- Job: holds the plates and acid of a stationary 2 V battery cell and shows the acid level from outside.
- Datum: top of the two rack rails, z = 0, on the cell's centre.
- Outline allowed: 166 x 206 mm.
- Plate pack: 146.6 mm long from z = 36, with separators 188.5 mm wide from z = 31 to 354. A strap 154 mm long lies at z = 365 to 382.
- Lid: rests at z = 451. Its groove for the jar runs from 1.6 to 4.75 mm inside the outline and ends at z = 468.5. The joint needs 0.5 mm of glue each side and 1 mm on top.
- Acid of 1.24 kg/L, kept between z = 385 and 411; both levels must be marked.
- Filled cell 38.5 kg, -20 to +50 °C, for 15 years.
- 20,000 a year.

The level must be read through the wall, so the jar is clear SAN, injection moulded from the middle of its base.

Draft decides whether the pack fits. At 1° the inside would be only 143 mm long at the foot of the plates; at 0.5° it is 150 mm.

Walls are 4 mm. Acid presses with about 0.005 MPa near the floor, and over a 190 mm span that gives at most 0.5 x 0.005 x (190/4)² = 5.6 MPa, low enough for a load that never goes away. Upright corners have a radius of 8 mm outside and 4 mm inside, which keeps the wall even. The foot is rounded by 6 mm and leaves a flat base of about 146 x 186 mm for the rails.

At z = 451 the wall steps in to a tongue 16.5 mm high and about 2 mm thick, which leaves the glue its gaps. The level lines are grooves 3 mm high and 0.5 mm deep, formed by a slide.

The part in FreeCAD (millimetres):

```python
"""Jar."""

from math import radians, tan

import FreeCAD as App
import Part
from FreeCAD import Vector

DRAFT = 1
EDGE = 0.5
CASE_L, CASE_H, CASE_R = 166, 471, 8
CASE_W = 206
LID_H = 20
LID_WALL = 2.5
SEAM_Z, UNDER = CASE_H - LID_H, LID_H - LID_WALL
JAR_WALL, JAR_INSET, JAR_FOOT_R = 4, 0.25, 6
JAR_DRAFT = 0.5
LEVELS, LEVEL_X, LEVEL_W, LEVEL_DEPTH = (385, 411), (-71, 51), 3, 0.5
SKIRT = 1.6
GLUE_GAP = 0.5
GLUE_BED = 1


def lean(height, angle=DRAFT):
    return height * tan(radians(angle))


def outline(x, y, z):
    """A sharp-cornered rectangle of half sizes x and y at a height."""
    return Part.makePolygon(
        [Vector(-x, -y, z), Vector(-x, y, z), Vector(x, y, z), Vector(x, -y, z), Vector(-x, -y, z)]
    )


def case_block(inset, z0, z1, taper, radius=None):
    """The case's outline, set in by inset at z0, drawn to z1 and narrowing by the taper."""
    x0, y0 = CASE_L / 2 - inset, CASE_W / 2 - inset
    narrowing = lean(abs(z1 - z0), taper)
    x1, y1 = x0 - narrowing, y0 - narrowing
    if z1 > z0:
        block = Part.makeWedge(-x0, z0, -y0, -y1, -x1, x0, z1, y0, y1, x1)
        block = block.rotated(Vector(0, 0, 0), Vector(1, 0, 0), 90)
    else:
        block = Part.makeLoft([outline(x0, y0, z0), outline(x1, y1, z1)], True, True)
    return block.makeFillet(radius or CASE_R - inset, [e for e in block.Edges if e.BoundBox.ZLength > 1])


def edges_at(shape, z):
    """The edges that lie level at a height, from the -x side on."""
    edges = [e for e in shape.Edges if abs(e.CenterOfMass.z - z) < 0.01]
    return sorted(edges, key=lambda e: e.CenterOfMass.x)


def jar_inset(z):
    """How far the jar's outside stands inside the case's outline at a height."""
    return JAR_INSET + lean(SEAM_Z - z, JAR_DRAFT)


rim = SEAM_Z + UNDER - GLUE_BED
room = case_block(jar_inset(rim) + JAR_WALL, rim, JAR_WALL, JAR_DRAFT, CASE_R - JAR_WALL)
room = room.makeFillet(JAR_FOOT_R - JAR_WALL, edges_at(room, JAR_WALL))

jar = case_block(JAR_INSET, SEAM_Z, 0, JAR_DRAFT, CASE_R)
jar = jar.makeFillet(JAR_FOOT_R, edges_at(jar, 0))  # the flat base stands on the rack's rails
jar = jar.fuse(case_block(SKIRT + GLUE_GAP, SEAM_Z, rim, DRAFT))
jar = jar.cut(room)
jar = jar.makeChamfer(EDGE, edges_at(jar, rim))
for z in LEVELS:  # the acid is kept between these two lines
    floor_y = -(CASE_W / 2 - jar_inset(z) - LEVEL_DEPTH)
    jar = jar.cut(
        Part.makeBox(
            LEVEL_X[1] - LEVEL_X[0],
            JAR_WALL,
            LEVEL_W,
            Vector(LEVEL_X[0], floor_y - JAR_WALL, z - LEVEL_W / 2),
        )
    )

result = jar
Part.show(result)
```
